Under the roof of a machine cabinet, a monitor or a lamp hangs from a cross-member. It goes in from below after a large deck has been lowered through the open top, so it can't be part of the welded frame.

The side rails' inner faces are 1,230 mm apart. The rails are 25 mm high and the roof sheet lies on top of them. At each end a 4 mm steel tab, 50 mm wide, is welded under the member and screwed under the rail; it reaches 38 mm inward from the rail's face. Two M6 weld studs point down, 190 and 310 mm from mid-length.

The monitor and its bracket weigh 60 N. The picture shouldn't visibly sag. Two per machine makes 120 a year.

Sawn hollow section suits a straight, light beam: S235, 50 × 25 × 1.5 mm, 1,224 mm long. That leaves 3 mm at each end, enough to lift a coated piece in between coated rails.

Laid flat, it is as high as the rails, so its top meets the roof sheet and its underside is level for tabs and studs. The 50 mm width matches the tabs, which lap it by 35 mm.

The load acts 250 mm off the middle. It gives 60 × 362 × 862 / 1,224 = 15 N m, or 9 MPa at a section modulus of 1,770 mm³. The sag is about 0.4 mm. Studs and tabs are welded on, so no screw needs a thicker wall.

The model, in build123d:

```python
"""Roof bearer."""

from build123d import *

WIDTH = 1330
RAIL_W, RAIL_H = 50, 25  # top and bottom rails
TUBE_WALL, LIGHT_WALL, TUBE_R = 2, 1.5, 4  # the light wall is for posts and tubes that take no screw
GAP = 3
CUT = Mode.SUBTRACT


def box_tube(length, w, h, wall=TUBE_WALL, r=TUBE_R):
    """A hollow section along x about its middle, from y = 0 and z = 0."""
    with BuildSketch(Plane.YZ) as section:
        with Locations((w / 2, h / 2)):
            RectangleRounded(w, h, r)
            RectangleRounded(w - 2 * wall, h - 2 * wall, r - wall, mode=CUT)
    extrude(section.sketch, amount=length / 2, both=True)


length = WIDTH - 2 * (RAIL_W + GAP)
w = RAIL_W
h = RAIL_H
wall = LIGHT_WALL
r = TUBE_R

with BuildPart() as tube:
    box_tube(length, w, h, wall, r)

result = tube.part
```
